When the end cap of a closed valve actuator is unbolted, its preloaded springs must not fly out. Each spring cartridge has two plastic cups, and this piece ties them together. Datum: the nose end of the lower cup, z toward the upper cup.

- Lower cup, where the piece is fixed for good: floor 3.5 mm thick below z = 0, 8.2 mm hole, with a steel washer under it, 6.4 mm bore, 18 x 1.6 mm. The plastic must not be crushed.
- Upper cup, which slides: 10.5 mm hole, hollow 22 mm across. Its catching face moves between z = 8 and z = 77.5 in service and must stay free there. It must be caught before z = 90.
- The cap's floor comes down to z = 87.
- Load once caught: 850 N; none in service.
- Damp air, -20 to +80 C.
- 24,000 a year.

At 24,000 a year a headed pin beats a screw and nut, and can't work loose. It is cold headed from C10C wire, which is soft enough to rivet, and zinc plated against the damp air.

The shank is 10 mm thick and the underside of its head sits at z = 82. That is 4.5 mm beyond the catching face's furthest place in service, so the tie hangs free until the cap comes off. The head is 18 mm across and 3 mm high: it overlaps the hole by 3.75 mm all round, passes down the hollow and ends 2 mm short of the cap's floor.

At the fixed end an 8 mm neck passes through the plastic and is 3.7 mm long, 0.2 mm more than the floor. The washer sits on the neck's shoulder, so riveting the 6 mm tenon squeezes only steel. At 850 N the tenon sees 850 / 28.3 = 30 MPa.

The model, in CadQuery:

```python
"""Spring tie, drawn as riveted. It is headed with a straight tenon, 6 mm thick and about 7 mm long, which passes the lower cup and the washer."""

import cadquery as cq

CUP_FLOOR = 3.5
TIE_D, TIE_L, TIE_HEAD_D, TIE_HEAD_H = 10, 82, 18, 3
TIE_NECK_D, TIE_NECK_L = 8, CUP_FLOOR + 0.2  # longer than the seat cup's floor is thick: riveting loads only the washer and the neck's shoulder
TENON_D, RIVET_D, RIVET_H = 6, 10, 2
TIE_WASHER = (6.4, 18, 1.6)  # ISO 7093


def tie_outline():
    """The tie above its tenon, as (r, z) points; z = 0 is the shoulder on the seat cup."""
    top = TIE_L + TIE_HEAD_H
    return [(TENON_D / 2, -TIE_NECK_L), (TIE_NECK_D / 2, -TIE_NECK_L), (TIE_NECK_D / 2, 0), (TIE_D / 2, 0), (TIE_D / 2, TIE_L - 0.2),
            (TIE_D / 2 + 0.2, TIE_L), (TIE_HEAD_D / 2, TIE_L), (TIE_HEAD_D / 2, top - 0.5), (TIE_HEAD_D / 2 - 0.5, top), (0, top)]


under_washer = -TIE_NECK_L - TIE_WASHER[2]
tie = (
    cq.Workplane("XZ")
    .polyline([(0, under_washer - RIVET_H), (RIVET_D / 2, under_washer - RIVET_H), (RIVET_D / 2, under_washer),
               (TENON_D / 2, under_washer), *tie_outline()])
    .close()
    .revolve(360, (0, 0, 0), (0, 1, 0))
    .faces("<Z").edges().fillet(1)
)

result = tie
```
